This part stays in the machine and connects an inlet, an outlet and a vent to a plug-in filter capsule below. Heights count from its underside.

Above, three fittings with R 1/8 taper threads, 7 mm engaged, stand in a row at 19 mm pitch. Below, the capsule has three sockets in line with them: 9.5 mm bore, 7.2 mm deep, the top 2 mm of it flared to 11 mm to lead the O-ring in, top face 0.5 mm under the datum. Each is sealed by a 7 × 1.5 mm O-ring, and the capsule can sink 0.6 mm.

The head is held between a ring's lip (bore 55.4 mm, top at 4.0 mm, in a 59 mm recess) and a 2.5 mm plate with a 55.6 mm hole, underside at 9.7 mm. The plate has 2.8 mm notches, front and back, out to radius 31.5 mm, to stop rotation.

Photoresist with PGMEA, ethyl lactate or cyclohexanone passes at 0.34 MPa, which pushes the head up with 72 N. No metal may be wetted. Quantity: 3,000 a year.

PTFE withstands these solvents and lets taper threads wedge and seal without tape. It cannot be injection moulded, so the head is turned from rod, and the ports and spigots are milled.

Three 9.3 mm spigots, 7 mm long, plug into the sockets. Their O-ring grooves have a 7.15 mm root, which squeezes the 1.5 mm cord by 22%. Sealing radially, they tolerate the capsule's sinking. The 4.1 mm bore leaves 1.5 mm of wall under each groove. Between spigots there is 9.7 mm, enough for an 8 mm cutter.

A 58.6 mm flange, 5.3 mm thick, lies between lip and plate with 0.4 mm of play, so the PTFE can grow. It bears the 72 N at about 0.3 MPa. Two 2.48 mm holes in the side take pressed 2.5 mm dowels, which lie in the plate's notches.

The part in OpenSCAD (millimetres):

```openscad
// Head.

$fn = 96;

PORT_PITCH = 19;
PORTS = [-PORT_PITCH, 0, PORT_PITCH];  // vent, inlet, outlet
GLAND = 2.35;
GROOVE_W = 2;
LEAD_IN = 0.4;
SOCKET_D = 9.5;
RING_Z = 106;
RING_H = 26;
LIP_TOP = 21;
SHOULDER_L = 4;
WASHER_T = 0.8;
HEAD_Z = 123;
HEAD_D = 55;
HEAD_H = 17.5;
HEAD_FILLET = 1.5;
FLANGE_D = 58.6;
END_PLAY = 0.4;
KEY_L = 16;
KEY_HOLE = 2.48;
KEY_REACH = 30.5;
KEY_ANGLE = 90;
// under the head; they plug into the capsule
SPIGOT_D = 9.3;
SPIGOT_L = 7;
SPIGOT_GROOVE = 4.5;
SPIGOT_BORE = 4.1;
PORT_D = 9.73;
PORT_DRILL = 8.6;
PORT_TAPPED = 8.5;
PORT_DEPTH = 10;
DRILL_POINT = 118;
SHEET_T = 2.5;
RING_TOP = RING_Z + RING_H;
PLATE_Z = RING_TOP + SHOULDER_L - WASHER_T - SHEET_T;
FLANGE_Z = RING_Z + LIP_TOP - HEAD_Z;
FLANGE_TOP = PLATE_Z - END_PLAY - HEAD_Z;
KEY_Z = PLATE_Z + SHEET_T / 2 - HEAD_Z;
PORT_POINT = PORT_DEPTH + PORT_DRILL / 2 / tan(DRILL_POINT / 2);
eps = 0.01;

// A round piece, from the (diameter, z) corners of its half section.
module turned(corners) {
    rotate_extrude()
        polygon([for (p = corners) [p[0] / 2, p[1]]]);
}

module tube(outside, bore, length) {
    difference() {
        cylinder(d = outside, h = length);
        translate([0, 0, -eps])
            cylinder(d = bore, h = length + 2 * eps);
    }
}

// The room for an O-ring that seals in this bore.
module ring_groove(bore, z) {
    translate([0, 0, z - GROOVE_W / 2])
        tube(bore, bore - GLAND, GROOVE_W);
}

tapped = HEAD_H - PORT_TAPPED;
c = LEAD_IN;

module spigot() {
    difference() {
        turned([[0, -SPIGOT_L], [SPIGOT_D - 2 * c, -SPIGOT_L], [SPIGOT_D, c - SPIGOT_L],
                [SPIGOT_D, eps], [0, eps]]);
        ring_groove(SOCKET_D, -SPIGOT_GROOVE);
    }
}

module port() {
    turned([[0, HEAD_H - PORT_POINT], [PORT_DRILL, HEAD_H - PORT_DEPTH], [PORT_DRILL, tapped],
            [PORT_D, tapped], [PORT_D, HEAD_H + eps], [0, HEAD_H + eps]]);
    cylinder(d = SPIGOT_BORE, h = 2 * HEAD_H, center = true);
}

module head() {
    difference() {
        union() {
            turned([[0, 0], [HEAD_D - 2 * c, 0], [HEAD_D, c], [HEAD_D, FLANGE_Z],
                    [FLANGE_D, FLANGE_Z], [FLANGE_D, FLANGE_TOP], [HEAD_D, FLANGE_TOP],
                    for (a = [0 : 5 : 90])
                        [HEAD_D - 2 * HEAD_FILLET * (1 - cos(a)), HEAD_H - HEAD_FILLET * (1 - sin(a))],
                    [0, HEAD_H]]);
            for (x = PORTS)
                translate([x, 0, 0])
                    spigot();
        }
        for (x = PORTS)
            translate([x, 0, 0])
                port();
        for (side = [0, 180])
            rotate([0, 0, KEY_ANGLE + side])
                translate([KEY_REACH - KEY_L, 0, KEY_Z])
                    rotate([0, 90, 0])
                        cylinder(d = KEY_HOLE, h = KEY_L);
    }
}

head();
```
